A lifting knob for a folding ice-chest lid, two per chest, 40,000 a year. It should feel solid, look bright on black paint and survive wet hands and rain.

It stands on a flat steel skin with a 5.5 mm hole. An M5 screw comes up from below and reaches 10.8 mm above the skin. The knob's axis is 333 mm from the hinge line, which lies 1.8 mm higher than the skin at the knob.

Lifting takes about 9 N, with two or three fingers. The lid has two halves, each with this knob at the same distance. An opened half folds right over until its knob lands on the other one, and rests there. That must happen at 150 degrees or more, and the knobs have to take the knock.

Since the knob is also the lid's stop, I want metal: a zinc die casting, chrome plated.

It is 30 mm tall. Head meets head about 320 mm from the hinge, so the lid opens 180 - 2 x atan(28.2 / 320) = 170 degrees. The heads touch at their rounded edges nearest the hinge.

The head is 30 mm across and 5 mm thick, with rounded edges. Below it the stem flares from 13 mm at the foot to 18 mm, so fingers find a 6 mm ledge to pull on and 25 mm of height to get under it. The mould parts round the head, and the stem's taper gives the draft.

A cored hole 26 mm deep thins the stem and leaves 4 mm of metal under the top. It is drilled out and tapped M5 for 14 mm, so the screw's 10.8 mm engage fully without bottoming.

CAD program (FreeCAD, mm):

```python
"""Knob."""

import math

import FreeCAD as App
import Part
from FreeCAD import Vector

KNOB_D = 30
KNOB_H = 30
KNOB_HEAD = 5
KNOB_NECK = 18
KNOB_FOOT = 13
KNOB_BORE, KNOB_THREAD = 26, 14
KNOB_FILLET = 2


def knob_casting():
    neck, foot = Vector(KNOB_NECK / 2, 0, KNOB_H - KNOB_HEAD), Vector(KNOB_FOOT / 2, 0, 0)

    # The side is an arc that leaves the foot along (0.04, 1) and heads for the neck
    normal = Vector(1, 0, -0.04).normalize()
    chord = neck - foot
    radius = chord.dot(chord) / (2 * chord.dot(normal))
    center = foot + normal * radius

    # Fillet between the side and the underside of the head
    fillet_z = neck.z - KNOB_FILLET
    fillet_x = center.x - math.sqrt((radius - KNOB_FILLET) ** 2 - (fillet_z - center.z) ** 2)
    fillet_center = Vector(fillet_x, 0, fillet_z)
    outward = (fillet_center - center).normalize()
    side_end = center + outward * radius
    head_end = Vector(fillet_x, 0, neck.z)
    fillet_mid = fillet_center + (outward + Vector(0, 0, 1)).normalize() * KNOB_FILLET
    side_mid = center + (outward - normal).normalize() * radius

    outline = Part.makePolygon([
        foot,
        Vector(2.1, 0, 0),
        Vector(1.7, 0, KNOB_BORE),
        Vector(0, 0, KNOB_BORE),
        Vector(0, 0, KNOB_H),
        Vector(KNOB_D / 2, 0, KNOB_H),
        Vector(KNOB_D / 2, 0, neck.z),
        head_end,
    ])
    fillet = Part.Arc(head_end, fillet_mid, side_end).toShape()
    side = Part.Arc(side_end, side_mid, foot).toShape()
    face = Part.Face(Part.Wire(outline.Edges + [fillet, side]))
    casting = face.revolve(Vector(0, 0, 0), Vector(0, 0, 1), 360)

    rim = [
        e for e in casting.Edges
        if isinstance(e.Curve, Part.Circle) and abs(e.Curve.Radius - KNOB_D / 2) < 1e-6
    ]
    return casting.makeFillet(KNOB_FILLET, rim)


knob = (
    knob_casting()
    .cut(Part.makeCylinder(5 / 2, KNOB_THREAD))  # M5
    .cut(Part.makeCylinder(4.2 / 2, KNOB_THREAD + 3))
)

result = knob
Part.show(result)
```
